This is the lower half of a throwaway culture dish: it holds 16.5 ml in which cells must float, not stick, and is viewed from below. Heights are from the bench, radii from the dish axis.

- A loose lid stops at 19.5 mm on six flat ribs that run from radius 43.3 mm to its skirt at 45.4 mm. It needs 0.5 to 1 mm of side play all round and must always land on the ribs. The skirt covers everything above 12.2 mm; fingers need 8 mm of wall below that.
- The dish stacks on another lid: a flat top with a raised ring, 86.4 mm inside and 0.8 mm high. It must not slide more than 1 mm off centre, touch the ring with its floor, or cling when wet.

Racks take 85 to 91 mm outside. Give at least 50 cm² of flat floor, at most 1.2 mm thick. The rim carries 3.3 N. It is irradiated, then used at 37 °C. We need 500,000 a year, cheaply.

The floor must be clear, flat and cheap, so this is one injection moulding in medical polystyrene, with a 0.9 mm floor and wall. A 5 micron hydrogel film on the floor and inner wall keeps cells off, and the plain inside with its 0.4 mm corner lets it spread.

The rim is 89.2 mm across, which leaves 0.8 mm of side play in the skirt. Its flat reaches radius 44.4 mm, so a rib shifted out to 44.1 mm still lands. The flat floor comes to 57 cm².

The mould parts 0.2 mm below the rim and gates there, under the skirt and clear of the floor. Walls have 2° of draft.

The foot ring is 85.2 mm outside, for 0.6 mm of play in the ring below, and 1 mm high, which holds the floor 0.2 mm clear of it. At 0.5 mm wide it leaves no sink in the floor. One break of about 7 mm lets air in when wet dishes are parted. A 1.6 mm dot beside the break is sunk 0.15 mm into the underside.

The part in OpenSCAD (millimetres):

```openscad
// Base. Origin: on the bench, under the middle of the floor.

$fn = 96;

WALL = 0.9;
DRAFT = 2;
INSIDE_R = 0.4;  // where the wall meets the floor, and inside the dot
OUTSIDE_R = 0.8;
EDGE_R = 0.2;  // foot ring and free edges, which must cut neither glove nor bag
RING_W = 0.5;  // foot ring at the root, thin enough to leave no sink
BREAK = 10;  // degrees; one break in the foot ring lets the air out of a stack
DOT_D = 1.6;  // a dot at the foot ring's break
DOT_DEPTH = 0.15;  // sunk into the underside
DOT_R = 41.5;
BEVEL = 45;  // flank of the dot
BASE_D = 89.2;  // at the rim
BASE_H = 19.5;
FOOT_D = 85.2;  // outside; drops into the stacking rim of the dish below
FOOT_H = 1;  // holds the floor 0.2 above the stacking rim below
FOOT_BREAK_ANGLE = 142;
SLOPE = tan(DRAFT);
ROUND_FN = 120;  // facets of the large rounds
END_STEPS = 8;  // facets of a ring's round end
SAG = 0.008;  // of a fillet's facets
EPS = 0.01;

function unit(v) = v / norm(v);
function polar(r, angle) = r * [cos(angle), sin(angle)];

// Arc of radius r that rounds corner b on the way from a to c
function fillet(a, b, c, r) =
    let (
        u = unit(a - b),
        v = unit(c - b),
        half = acos(u * v) / 2,
        centre = b + unit(u + v) * r / sin(half),
        first = b + u * r / tan(half) - centre,
        start = atan2(first[1], first[0]),
        sweep = -sign(cross(u, v)) * (180 - 2 * half),
        steps = ceil(abs(sweep) / (2 * acos(1 - SAG / r)))
    )
    [for (i = [0 : steps]) centre + polar(r, start + sweep * i / steps)];

// Outline of a ring on this mean diameter, with round ends at its break
function broken_ring(diameter, break_angle, half_width) =
    let (
        r = diameter / 2,
        start = break_angle + BREAK / 2,
        sweep = 360 - BREAK,
        end = start + sweep
    )
    concat(
        [for (i = [0 : ROUND_FN])
            polar(r + half_width, start + sweep * i / ROUND_FN)],
        [for (i = [1 : END_STEPS - 1])
            polar(r, end) + polar(half_width, end + 180 * i / END_STEPS)],
        [for (i = [0 : ROUND_FN])
            polar(r - half_width, end - sweep * i / ROUND_FN)],
        [for (i = [1 : END_STEPS - 1])
            polar(r, start) + polar(half_width, start + 180 + 180 * i / END_STEPS)]
    );

rim_r = BASE_D / 2;
heel = [rim_r - (BASE_H - FOOT_H) * SLOPE, FOOT_H];
rim = [[rim_r, BASE_H], [rim_r - WALL, BASE_H]];
corner = [heel[0] - WALL + WALL * SLOPE, FOOT_H + WALL];

module floor_and_wall() {
    bottom = [0, FOOT_H];
    top = [0, FOOT_H + WALL];
    rotate_extrude($fn = ROUND_FN)
        polygon(concat(
            [bottom],
            fillet(bottom, heel, rim[0], OUTSIDE_R),
            fillet(heel, rim[0], rim[1], EDGE_R),
            fillet(rim[0], rim[1], corner, EDGE_R),
            fillet(rim[1], corner, top, INSIDE_R),
            [top]
        ));
}

module foot_ring() {
    tip = [RING_W / 2 - FOOT_H * SLOPE, 0];
    root = [RING_W / 2, FOOT_H];
    root_arc = fillet(tip, root, [RING_W, FOOT_H], EDGE_R);
    root_end = RING_W / 2 + EDGE_R * tan(45 + DRAFT / 2);

    // Half width and height of each level, from the tip up into the floor
    levels = concat(
        fillet([0, 0], tip, root, EDGE_R),
        [for (i = [0 : len(root_arc) - 2]) root_arc[i]],
        [[root_end, FOOT_H], [root_end, FOOT_H + EPS]]
    );
    outlines = [for (level = levels)
        broken_ring(FOOT_D - RING_W, FOOT_BREAK_ANGLE, level[0])];
    n = len(outlines[0]);
    last = len(levels) - 1;

    polyhedron(
        points = [for (i = [0 : last]) for (p = outlines[i])
            [p[0], p[1], levels[i][1]]],
        faces = concat(
            [[for (k = [0 : n - 1]) k]],
            [for (i = [0 : last - 1]) for (k = [0 : n - 1])
                let (a = i * n + k, b = i * n + (k + 1) % n)
                each [[a, a + n, b + n], [a, b + n, b]]],
            [[for (k = [0 : n - 1]) last * n + n - 1 - k]]
        )
    );
}

module dot() {
    mouth = [DOT_D / 2 + EPS * tan(BEVEL), FOOT_H - EPS];
    edge = [DOT_D / 2 - DOT_DEPTH * tan(BEVEL), FOOT_H + DOT_DEPTH];
    middle = [0, FOOT_H + DOT_DEPTH];
    rotate_extrude($fn = 32)
        polygon(concat(
            [[0, FOOT_H - EPS], mouth],
            fillet(mouth, edge, middle, INSIDE_R),
            [middle]
        ));
}

union() {
    difference() {
        // Floor and wall
        floor_and_wall();
        // Dot
        rotate([0, 0, FOOT_BREAK_ANGLE])
            translate([DOT_R, 0, 0])
                dot();
    }
    // Foot ring, rounded at tip and root
    foot_ring();
}
```
